Two trays, one above the other, hang in a welded frame on a serving robot. On each side, two of these uprights join the rail under the upper tray to the rail under the lower one.

- The rails are level and 20 mm wide; the gap between them is 260 mm.
- The upright's middle line is 81 mm from the frame's middle at the top, and 120 mm at the bottom.
- Two cross bars, 20 mm high, are welded between each pair of uprights. A wall switch lies flat against the frame's outside.
- Someone who leans on the middle of the upper tray's front rim presses up to 190 N into one upright, and one of the cross bars then bends it sideways with up to 8 N m.
- A 3 mm lead is tied along some of them.
- Food is carried here, and the frame is wiped daily. 480 a year.

The offsets set the lean: 39 mm over 260 mm is 8.5°. Both ends are sawn at that angle and are parallel, so all four uprights are the same part, turned round as needed. Along its axis it is 263 mm long.

The stock is stainless tube, 20 × 10 mm with a 1.5 mm wall. It needs no paint that daily wiping would wear off, and it is polished after welding. The 20 mm side lies along the rails, which stiffens the frame fore and aft. The 10 mm side covers only half of a rail's width, so the upright can stand flush with the outside, where the switch needs a flat frame.

Strength isn't the issue: 190 N on about 80 mm² is under 3 MPa, and 8 N m on a section modulus of some 230 mm³ is about 35 MPa. The tube has no holes; the lead is tied round it.

CAD program (CadQuery, mm):

```python
"""Strut."""

import math
import cadquery as cq

UPPER_Z = 959
LOWER_Z = 689
TUBE_W, TUBE_H, TUBE_WALL, TUBE_R = 20, 10, 1.5, 2
STRUT_SPLAY = 8.5
SPLAY = math.tan(math.radians(STRUT_SPLAY))
STRUT_H = UPPER_Z - TUBE_H - LOWER_Z
STRUT_L = STRUT_H * math.hypot(1, SPLAY)


def rounded_bar(width, height, length, radius):
    return cq.Workplane("XY").box(width, height, length).edges("|Z").fillet(radius)


blank_l = STRUT_L + 2 * TUBE_W
tube = rounded_bar(TUBE_H, TUBE_W, blank_l, TUBE_R).cut(
    rounded_bar(TUBE_H - 2 * TUBE_WALL, TUBE_W - 2 * TUBE_WALL, blank_l, TUBE_R - TUBE_WALL)
)

# both ends are bevelled about x, parallel to each other
bevel = TUBE_W * SPLAY
envelope = (
    cq.Workplane("YZ")
    .polyline([
        (-TUBE_W, -STRUT_L / 2 - bevel),
        (TUBE_W, -STRUT_L / 2 + bevel),
        (TUBE_W, STRUT_L / 2 + bevel),
        (-TUBE_W, STRUT_L / 2 - bevel),
    ])
    .close()
    .extrude(TUBE_H, both=True)
)

result = tube.intersect(envelope)
```
